- Closes the hatch in the front of a robot's mist housing. Cleaning staff lift it off daily, without tools.
- Datum: lower edge of the housing's front face, at its middle.
- Hatch: open at the bottom, upper edge at height 164 and 228 mm wide there, widening 3 degrees a side downward.
- The housing has magnets, 8 mm across and flush, at (±80, 174). Matching ones, 8 x 1.5 mm, go into this part; each pair pulls about 7 N.
- A drain cock, 12 mm thick, sticks out forward at height 22 and stays in place.
- A drip tray's rim, 14 mm high, stands about 4 mm in front of the housing's foot.
- Splashes of disinfectant; no load.
- 300 a year.

Behind the tray's rim there are only 4 mm, so the door is a flat sheet, 2 mm thick, that drops in from above. White ABS sheet is cut on a router, as a laser would melt its edges and give off hydrogen cyanide; nothing about the shape needs a mould.

It measures 256 x 184 mm. That laps the hatch by 14 mm beside its upper corners and by 20 mm above, where the magnets sit. They go into 8.3 mm holes and, at 1.5 mm, stay within the sheet. Two pairs pull 14 N against a door that weighs 1 N.

The cock can't move, so a slot 15 mm wide, open at the bottom, straddles it with 1.5 mm a side. The door therefore has to slide up before it comes away, which also takes it clear of the rim.

A 20 mm finger hole at height 148 lies over the open hatch, so a fingertip reaches through and lifts.

The model, in OpenSCAD:

```openscad
// Service door. Slides up off its magnets; the slot straddles the drain cock

$fn = 96;

WALL = 3;
DECK_TOP = 280;
TRAY_FLOOR = DECK_TOP + WALL;
HOUSING_Z0 = TRAY_FLOOR + 1;
MAGNET_D = 8;

// stands inside the tray's rim; heights from the housing's foot
SERVICE_DOOR = [256, 184];
SERVICE_DOOR_T = 2;
SERVICE_MAGNETS = pair([[80, 174]]);
FINGER_AT = [0, 148];
FINGER_HOLE = 20;
DRAIN_Z = 306;

CORNER_R = 6;
SLOT_W = 15;

// Each spot, and its twin on the left.
function pair(spots) = [for (p = spots, side = [1, -1]) [side * p.x, p.y]];

// Round holes, to be taken out of a sketch.
module holes(spots, d) {
    for (p = spots)
        translate(p) circle(d = d);
}

// Rounded plate, standing on the x axis.
module plate(size, r) {
    translate([-size.x / 2 + r, r])
        offset(r = r)
            square([size.x - 2 * r, size.y - 2 * r]);
}

module door() {
    linear_extrude(SERVICE_DOOR_T)
        difference() {
            plate(SERVICE_DOOR, CORNER_R);
            hull()
                holes([[0, 0], [0, DRAIN_Z - HOUSING_Z0]], SLOT_W);
            holes(SERVICE_MAGNETS, MAGNET_D + 0.3);
            holes([FINGER_AT], FINGER_HOLE);
        }
}

door();
```
